The outer end of a robot's shoulder reducer is open, and this piece shuts its grease in. Measured from the reducer's end face, the body is 142 mm across with a recess 113 mm wide and 2 deep, an O-ring of 116 x 2 mm lies in a groove in the face, and the spinning shaft's end stays 11 mm below it. Twelve M5 on a 132 mm circle, the first at 15°, clamp the reducer to the robot with 6.5 kN each and have their heads on this piece; a shoulder cover is screwed to it with four M4 at 67 mm radius, at 0, 60, 120 and 180°. Each robot has one, so 300 are needed a year.

The piece is a lid and at the same time a washer for twelve highly loaded screws. An M5 head presses on a ring from 5.5 to 8.5 mm, so 6.5 kN gives about 200 MPa. Wrought 6061-T6 takes that. A plain disc is quickest to turn, with the holes drilled on the mill afterwards.

- **Pilot of 112.96 mm, 1.5 high.** It centres the cap in the recess without touching the bottom, so the flat face closes on the O-ring.
- **Seal face and pilot in one chucking.** The face is then square to the pilot.
- **Thickness of 8 mm.** The cover's M4 get two diameters of thread.
- **No hole in the middle.** The shaft ends inside, so nothing has to pass and no shaft seal is needed.
- **Outside of 142 mm, like the reducer.** It gives every M5 head full support.
- **M4 holes 15° from the nearest M5.** They fall midway between two screws.

The model, in CadQuery:

```python
"""J2 cap. The reducer's end face lies at z = 42, and z points out of the reducer. Seen from outside, the angles of the M4 holes run clockwise from x."""

import math
import cadquery as cq

CLEARANCE = {5: 5.5}
SLIP = 0.04
CHAMFER = 0.4

# J2 reducer
OD = 142
LENGTH = 42
PCD = 132
SCREW = 5
RACE_D = 113

CAP_PILOT = 1.5
DOME_SCREWS = [(67 * math.cos(math.radians(a)), -67 * math.sin(math.radians(a))) for a in (0, 60, 120, 180)]
J2_CAP_T = 8

pilot = (
    cq.Workplane("XY", origin=(0, 0, LENGTH - CAP_PILOT))
    .circle((RACE_D - SLIP) / 2)
    .extrude(CAP_PILOT)
    .faces("<Z").edges().chamfer(CHAMFER)
)

cap = (
    cq.Workplane("XY", origin=(0, 0, LENGTH))
    .circle(OD / 2)
    .extrude(J2_CAP_T)
    .edges("%CIRCLE").chamfer(CHAMFER)
    .union(pilot)
)

# Threads are drawn at their major diameter.
result = (
    cap
    .faces(">Z").workplane(origin=(0, 0, 0))
    .polarArray(PCD / 2, 15, 360, 12)
    .hole(CLEARANCE[SCREW])
    .faces(">Z").workplane(origin=(0, 0, 0))
    .pushPoints(DOME_SCREWS)
    .hole(4)
)
```
